A prosthetic foot has a soft rubber shell and a leaf spring that ends in two flat tongues. This part sits in the shell's forefoot and passes the push-off from the tongues to the sole.

Datum: the floor at ball level under the leg's axis; y runs rearward, z up.

- Shell: cast round the part. Its inner surface is given, from y = −107 to a front edge between y = −142 and −178. A sandal slot with its walls, 8.4 mm wide, runs back between the first two toes to about y = −143.
- Tongues: 54 mm wide together with the 2.5 mm slit between them, underside at z = 8, tips at y = −137 with 10 mm corners. They are 2.4 mm thick at the tips, thicken rearward at 1.8° and wear a 0.6 mm sock.
- They enter blind from behind and slide lengthwise as they bend.
- Load: 1,471 N at y = −128, once a step.
- Wet, −10 to 60 °C; 5,000 a year.

The part must spread a hard tongue's load into a soft shell and still bend a little, so it is moulded in a hard grade of rubber. Two mould halves part through the toes, and a slide from behind forms the slot and the hollows round it.

The slot is 55.6 mm wide, which leaves 0.2 mm beside the sock at each side. It ends at y = −141, so the socked tips have 3.4 mm to slide. Over its last 9 mm the mouth flares upward, downward and sideways to catch tongues that nobody can see. The flat floor carries the tongues over about 1,040 mm², and 1,471 / 1,040 = 1.4 MPa.

Solid rubber above the slot would only add mass. Five tapered cores, 30 to 57 mm deep, hollow it out above and beside the slot. The webs between them are about 2 mm thick at the rear face and tie the slot's roof to the top.

The part in CadQuery (millimetres):

```python
"""Toe insert."""

import math
import cadquery as cq

HEEL_HEIGHT = 5
BUILD_HEIGHT = 67  # from under the heel to the crown of the dome on which the leg stands
PAST = 80  # clear of the foot, to the sides and behind
DOME_CROWN = HEEL_HEIGHT + BUILD_HEIGHT
PYRAMID_H = 12
PYRAMID_TOP = DOME_CROWN + PYRAMID_H
FOOT_ROWS = [
    (-150, -37, 43.5, 2, 12, 23.5, -14, 2.4, 0),
    (-132, -38.5, 49.5, 0.7, 11.5, 28, -13.5, 2.3, 0),
    (-112, -41.5, 53, 0.2, 10, 35.5, -12, 2.2, 0),
    (-88, -41, 51.5, 1, 10.5, 47, -9.5, 2, 3),
    (-62, -37, 45, 3.5, 14, 59.5, -7.5, 2.1, 6),
    (-32, -33, 39.5, 5.5, 17.5, 67, -3.5, 2.4, 6.5),
    (0, -31.5, 38, 5, 17.5, 64.5, 0, 2.6, 1.5),
    (30, -30.5, 33.5, 5, 16, 59, 0, 2.3, 0),
    (67, -30, 29.5, 5, 17, 56.5, 0, 2.1, 0),
]
HEEL_ROUND, BALL_ROUND, SOLE_FULLNESS = 38, 28, 4
CAP_TOP = PYRAMID_TOP
ANKLE_RADII = [32.9, 34.5, 35.7, 37.6, 42, 50.4, 59.9, 57.1, 46.4, 39.4, 36.4, 35.7, 35.8, 36.1, 37.4, 40.7, 46.3, 51.5, 49.6, 41.9, 35.2, 31.5, 30.4, 31.2]
ANKLE_ROWS = [(30, 2.1, 1.04, 0.98, 1.01), (48, 1.73, 1.03, 1.01, 1.04), (64, 1.37, 1.02, 1.02, 1.05), (74, 1.16, 1.01, 1.01, 1.02), (CAP_TOP, 1, 1, 1, 1), (94, 0.86, 0.99, 0.99, 0.98)]
ANKLE_FOOT, ANKLE_ROUND, ANKLE_BLEND = 62, 48, 16  # where the ankle starts to round off into the foot, over what depth, and how softly
TOE_ROWS = [
    [(-191, -24, 12.5, 5.5, 23.5), (-176, -26, 12.5, 5, 28.5), (-158, -26.5, 11, 4.5, 29), (-136, -27.5, 12.5, 2, 31), (-112, -28.5, 14.5, 3.5, 34), (-85, -23, 11, 8, 32)],
    [(-193, -1, 8, 7, 17.5), (-182, -1.5, 8, 6, 21), (-167, -2.5, 8, 6, 24.5), (-150, -4, 9, 5, 28), (-125, -3.5, 10, 4, 32.5), (-95, -3, 10, 7, 37)],
    [(-188.5, 11, 8, 6.5, 16.5), (-179, 12.5, 8.5, 5, 20), (-164, 12, 8.5, 4.5, 24), (-147, 11, 9, 3.5, 27.5), (-124, 13.5, 10, 4, 30.5), (-95, 14.5, 10, 7, 33.5)],
    [(-178, 22, 7.5, 6, 15.5), (-168, 24, 8.5, 4.5, 18.5), (-155, 25, 9, 3.5, 23), (-140, 25.5, 9, 3, 26.5), (-120, 28, 10, 4, 28.5), (-95, 28, 10, 7, 28.5)],
    [(-162.5, 34.5, 7, 5.5, 13.5), (-154, 36.5, 8, 4.5, 16.5), (-143, 39, 9, 3, 21), (-130, 40.5, 9.5, 2.5, 24), (-115, 41.5, 10, 2.5, 24), (-95, 40.5, 9, 4, 22)],
]
TOE_TIP_ROUND, TOE_ROOT_ROUND = [13, 8, 8, 8, 7], 25
GROOVE_ROWS = [(-200, 2.5), (-165, 2.7), (-138, 4), (-110, 8.5), (-60, 8.5)]  # y, how softly the toes run into each other and the instep
SLOT_W = 3.6
SLOT_ROOT = (-13.2, -147.5)
SLOT_MOUTH = (-10, -200)
WEB_X, WEB_Z, WEB_Y, WEB_SIZE = -12, 14.5, -178, (11, 6, 9)
FAN_Z = 72
SPINE_ROWS = [(0, -100, 0, 104, 0, 0, 22, 0), (5, -100, 11.5, 102, 0, 0, 26, 0), (11, -100, 22.5, 96, 0, 0, 32, 0), (16, -100, 33, 83, 0, 0, 22, 0), (21, -100, 50, 64, 2, 9, 6, 0.2),
              (25, -101, 73, 55, 4, 23, 0, 0.55), (28, -104, 90, 57, 4.5, 33, 0, 0.8)]
TOE_SECTIONS = 14
TIP_ROWS = [(-1, -31, -180, 15), (-0.6, -19, -180, 14.5), (-0.15, -2, -183, 13), (0.2, 12, -180, 12.5), (0.6, 26, -168, 11.5), (1, 37, -153, 10)]
SHELL_WALL, SOLE_WALL, TOE_WALL = 2.2, 2.8, 2.4  # square to the skin: sides and instep, the whole sole out to the toes, and the toes' tops
SPRING_W = 54
SPRING_TIP_R = 10
SPRING_TIP_Y = -137
SPRING_TIP_T = 2.4
SPRING_TAPER = 1.8
SPRING_TOE_Z = 8
SOCK_T = 0.6
INSERT_REAR_Y, INSERT_MID_Z, INSERT_LEAN = -107, 13.6, 3.5  # it reaches back over the ball, and carries the tongues there
INSERT_WEB = (3, 36, 2.5)  # x, half width and half height of the web between its ridges
POCKET_END_Y, POCKET_SIDE_PLAY = SPRING_TIP_Y - 4, 0.2
POCKET_LEAD, POCKET_FLARE_UP, POCKET_FLARE_DOWN, POCKET_FLARE_SIDE = 9, 1.6, 0.4, 2
CORE_ROWS = [(-164, 14.9, (-27.5, 17.5, 13.9), (-26.5, 10, 6.3)), (-140, 14.9, (-7, 19, 17.6), (-7.5, 17, 5.6)), (-156, 14.9, (12.5, 15.5, 15.1), (11.5, 7, 4.2)),
             (-148, 14.9, (26.5, 8.5, 12.1), (26, 6, 4.2)), (-137, 8.5, (40.5, 15, 11), (38, 9, 8))]
CORE_R = 2
INSERT_FRONT_ROWS = [(-42, -170), (-15, -173), (0, -178), (12, -175), (26, -164), (38, -151), (54, -142)]  # x, y of its front edge
INSERT_REACH = 0.8  # how far toward the toe tips its sections run


def curve(rows):
    """A smooth curve through rows: it gives the other columns at any value of the first."""
    places = [row[0] for row in rows]
    near = [(rows[max(k - 1, 0)], rows[min(k + 1, len(rows) - 1)]) for k in range(len(rows))]
    slopes = [[(v - u) / (b[0] - a[0]) for u, v in zip(a[1:], b[1:])] for a, b in near]
    known = {}

    def work_out(s):
        s = min(max(s, places[0]), places[-1])
        k = min(sum(place <= s for place in places), len(rows) - 1) - 1
        h = places[k + 1] - places[k]
        t = (s - places[k]) / h
        rise, out, back = t * t * (3 - 2 * t), h * t * (1 - t) ** 2, h * t * t * (t - 1)
        return [a + (b - a) * rise + p * out + q * back for a, b, p, q in zip(rows[k][1:], rows[k + 1][1:], slopes[k], slopes[k + 1])]

    def at(s):
        if s not in known:
            if len(known) >= 64:
                known.clear()
            known[s] = work_out(s)
        return known[s]

    return at


def closed_curve(rows):
    """The same round a full turn, for rows at even steps; it takes degrees."""
    return curve([(360 * k / len(rows), *rows[k % len(rows)]) for k in range(-len(rows), len(rows) + 2)])


foot_at, ankle_at, groove_at, spine_at, tip_at = map(curve, (FOOT_ROWS, ANKLE_ROWS, GROOVE_ROWS, SPINE_ROWS, TIP_ROWS))
toes_at, insert_front_at = [curve(rows) for rows in TOE_ROWS], curve(INSERT_FRONT_ROWS)
ankle_radius_at = closed_curve([(r,) for r in ANKLE_RADII])


def sin(degrees):
    return math.sin(math.radians(degrees))


def cos(degrees):
    return math.cos(math.radians(degrees))


def tan(degrees):
    return math.tan(math.radians(degrees))


def off_oval(across, up, along, half, high, deep, fullness, end=2.3):
    """A section of that fullness (2 an ellipse, 4 nearly square), whose end is rounded over deep."""
    along = max(along, 0)
    size = ((abs(across / half) ** fullness + abs(up / high) ** fullness) ** (end / fullness) + (along / deep) ** end) ** (1 / end)
    return math.hypot(across, up, along) * (1 - 1 / size) if size > 1e-6 else -abs(high)


def blend(a, b, width):
    """Two parts joined, with a soft fillet between them."""
    return min(a, b) - width * max(1 - abs(a - b) / width, 0) ** 3 / 6


def off_foot(x, y, z):
    inner, outer, sole, widest, top, crest, fullness, arch = foot_at(y)
    z -= arch * ((outer - x) / (outer - inner)) ** 2 * min(max((top - z) / (top - sole), 0), 1)
    along, deep = (y - FOOT_ROWS[-1][0] + HEEL_ROUND, HEEL_ROUND) if y > 0 else (FOOT_ROWS[1][0] - y, BALL_ROUND)
    high, fullness = (top - widest, fullness) if z > widest else (widest - sole, SOLE_FULLNESS)
    return off_oval(x - crest, z - widest, along, (outer if x > crest else inner) - crest, high, deep, fullness)


def off_ankle(x, y, z):
    front, back, inner, outer = ankle_at(z)
    way = math.degrees(math.atan2(y, x))
    u = cos(way) / (outer + inner + (outer - inner) * cos(way)) * 2
    v = sin(way) / (back + front + (back - front) * sin(way) * (3 - sin(way) ** 2) / 2) * 2
    radius = ankle_radius_at(math.degrees(math.atan2(v, u)))[0] / math.hypot(u, v)
    return off_oval(math.hypot(x, y), 0, ANKLE_FOOT - z, radius, radius, ANKLE_ROUND, 2, 2.4)


def off_toe(k, x, y, z):
    middle, half, under, top = toes_at[k](y)
    tip, root = TOE_ROWS[k][0][0] + TOE_TIP_ROUND[k], TOE_ROWS[k][-1][0] - 10
    along, deep = (tip - y, TOE_TIP_ROUND[k]) if y < root else (y - root, TOE_ROOT_ROUND)
    return off_oval(x - middle, z - (under + top) / 2, along, half, (top - under) / 2, deep, 2.5, 2.4)


def off_skin(x, y, z):
    body = blend(off_foot(x, y, z), off_ankle(x, y, z), ANKLE_BLEND)
    if y > GROOVE_ROWS[-1][0]:
        return body
    soft = groove_at(y)[0]
    toes = off_oval(x - WEB_X, z - WEB_Z, WEB_Y - y, *WEB_SIZE, 2)
    for k in range(len(TOE_ROWS)):
        toes = blend(toes, off_toe(k, x, y, z), soft)
    return blend(body, toes, soft)


def skin_normal(point, step=0.2):
    """The way out through the skin, near a point."""
    here = off_skin(*point)
    slope = [off_skin(*(v + step * (k == axis) for k, v in enumerate(point))) - here for axis in range(3)]
    return [v / (math.hypot(*slope) or 1) for v in slope]


def under_skin(wall, sole=None):
    """The form that lies a wall's thickness under the skin: a step of that length, square to the skin, ends on it. The wall thickens to sole where the skin faces down."""
    def off(*point):
        stepped = point
        for _ in range(2):
            normal = skin_normal(stepped)
            depth = wall + ((sole or wall) - wall) * min(max(-1.2 * normal[2], 0), 1)
            stepped = [v + depth * n for v, n in zip(point, normal)]
        return max(off_skin(*stepped), off_skin(*point) + wall)  # the second holds in the grooves between the toes

    return off


def insert_middle(x):
    """The height at which the toe insert is widest."""
    return INSERT_MID_Z - x * tan(INSERT_LEAN)


def off_lining(x, y, z):
    """The inside of the shell's wall. It stops short of the toes' tips, which stay solid."""
    toes = min(max((INSERT_REAR_Y - y) / BALL_ROUND, 0), 1)
    off = under_skin(SHELL_WALL + (TOE_WALL - SHELL_WALL) * toes, SOLE_WALL)(x, y, z)
    web = off_oval(x - INSERT_WEB[0], z - insert_middle(x), 0, *INSERT_WEB[1:], 1, 4)
    off += (blend(off, web, TOE_WALL) - off) * toes
    return -blend(-off, y - insert_front_at(x)[0], 2 * TOE_WALL)


def meet(off, start, way):
    """The point where a ray from inside leaves the form."""
    at = lambda t: tuple(a + b * t for a, b in zip(start, way))
    near, near_off, far = 0, off(*start), 1
    while (far_off := off(*at(far))) < 0:
        near, near_off, far = far, far_off, far + min(max(-0.7 * far_off, 0.7), 9)
    for _ in range(30):
        t = near + (far - near) * near_off / (near_off - far_off)
        if abs(miss := off(*at(t))) < 1e-3:
            break
        near, near_off, far, far_off = (t, miss, far, far_off) if miss < 0 else (near, near_off, t, miss)
    return at(t)


def section(off, number, count, toward_tips=0.0, over_tips=0.0):
    """The points of the upper and the lower half of a section, from the inner to the outer side.
    Past the ball it bends toward the line of the toe tips (0 to 1), and then closes over them (0 to 90 degrees)."""
    fan_y, lean, distance, x, span, reach, flat = spine_at(number)
    y, z = fan_y + distance * cos(lean), FAN_Z - distance * sin(lean)
    halves = [], []
    for i in range(-count, count + 1):
        u = i / count
        place, fan = u * (1.25 - 0.25 * u ** 4), 90 * ((1 - flat) * u + flat * u ** 7)
        start = [a + (b - a) * toward_tips for a, b in zip((x + span * place, y, z), tip_at(place))]
        start[0] += 5 * sin(180 * toward_tips) * max(place, 0)
        start[1] -= over_tips / 90
        ahead, yaw = cos(fan) * sin(over_tips), 35 * max(place, 0)
        for half, up in zip(halves, (cos(fan) * cos(over_tips), -cos(fan) * cos(over_tips))):
            back, rise = -cos(lean) * up, sin(lean) * up
            half.append(meet(off, (start[0], start[1] + reach * back, start[2] + reach * rise), (sin(fan) + ahead * sin(yaw), back - ahead * cos(yaw), rise)))
    return halves


def sewn(faces):
    solid = cq.Solid.makeSolid(cq.Shell.makeShell(faces))
    if solid.Volume() > 0:
        return solid
    return cq.Workplane("XY").box(10 * PAST, 10 * PAST, 10 * PAST).val().cut(solid)  # an inside-out solid is all but the form


def sculpted(off, count, reach=1.0):
    """A form as one loft, from a flat lid at the ankle to the toe tips, where the halves of the last section lie on each other."""
    sections = [section(off, k, count) for k in range(SPINE_ROWS[-1][0] + 1)]
    sections += [section(off, SPINE_ROWS[-1][0], count, reach * k / TOE_SECTIONS) for k in range(1, TOE_SECTIONS + 1)]
    sections += [section(off, SPINE_ROWS[-1][0], count, reach, angle) for angle in range(18, 91, 18)]
    wires = []
    for halves in sections:
        upper, lower = ([cq.Vector(*point) for point in half] for half in halves)
        up, down = (upper[1] - lower[1]) * 0.5, (lower[-2] - upper[-2]) * 0.5
        smooth = up.Length > 0.9 * (upper[1] - upper[0]).Length
        wires.append(cq.Wire.assembleEdges([
            cq.Edge.makeSpline(points, tangents=ways if smooth else None, parameters=list(range(len(points))), scale=False)
            for points, ways in ((upper, [up, down]), (lower[::-1], [down, up]))
        ]))
    sides = [face for face in cq.Solid.makeLoft(wires).Faces() if face.geomType() != "PLANE"]
    return sewn([*sides, cq.Face.makeFromWires(wires[0])])


def sandal_slot(grow=0.0):
    run, rise = SLOT_ROOT[0] - SLOT_MOUTH[0], SLOT_ROOT[1] - SLOT_MOUTH[1]
    width = SLOT_W + 2 * grow
    return (
        cq.Workplane("XY")
        .center(*SLOT_MOUTH)
        .slot2D(2 * math.hypot(run, rise) + width, width, math.degrees(math.atan2(rise, run)))
        .extrude(PAST, both=True)
    )


def hollow():
    """All that lies within the shell's wall."""
    return cq.Workplane(obj=sculpted(off_lining, 28, INSERT_REACH)).cut(sandal_slot(TOE_WALL))


def insert_body():
    ahead = cq.Workplane("XZ", origin=(0, INSERT_REAR_Y, 0)).rect(2 * PAST, 2 * PAST).extrude(2 * PAST)
    return hollow().intersect(ahead)


def insert_pocket():
    """The slot for the spring's tongues in their sock, with a flared mouth and room ahead of the tips."""
    floor, mouth, lead = SPRING_TOE_Z - SOCK_T, INSERT_REAR_Y, INSERT_REAR_Y - POCKET_LEAD
    roof = lambda y: SPRING_TOE_Z + SPRING_TIP_T + SOCK_T + (y - SPRING_TIP_Y) * tan(SPRING_TAPER)
    outline = [(POCKET_END_Y, floor), (lead, floor), (mouth, floor - POCKET_FLARE_DOWN), (mouth, roof(mouth) + POCKET_FLARE_UP), (lead, roof(lead)), (POCKET_END_Y, roof(POCKET_END_Y))]
    half = SPRING_W / 2 + SOCK_T + POCKET_SIDE_PLAY
    side = cq.Workplane("YZ").polyline(outline).close().extrude(PAST, both=True)
    return (
        cq.Workplane("XY")
        .polyline([(-half, POCKET_END_Y), (half, POCKET_END_Y), (half, lead), (half + POCKET_FLARE_SIDE, mouth), (-half - POCKET_FLARE_SIDE, mouth), (-half, lead)])
        .close()
        .extrude(CAP_TOP)
        .edges("|Z")
        .edges("<Y")
        .fillet(SPRING_TIP_R)
        .intersect(side)
    )


def insert_core(end, floor, *sizes):
    ends = []
    for y, (x, width, height) in zip((INSERT_REAR_Y, end), sizes):
        middle = floor + (INSERT_REAR_Y - y) * tan(0.5) + height / 2
        ends.append(cq.Sketch().rect(width, height).vertices().fillet(CORE_R).reset().moved(cq.Location(cq.Vector(x, middle, -y))))
    return cq.Workplane("XZ").placeSketch(*ends).loft(ruled=True)


toe_insert = insert_body().cut(insert_pocket())
for row in CORE_ROWS:
    toe_insert = toe_insert.cut(insert_core(*row))

result = toe_insert
```
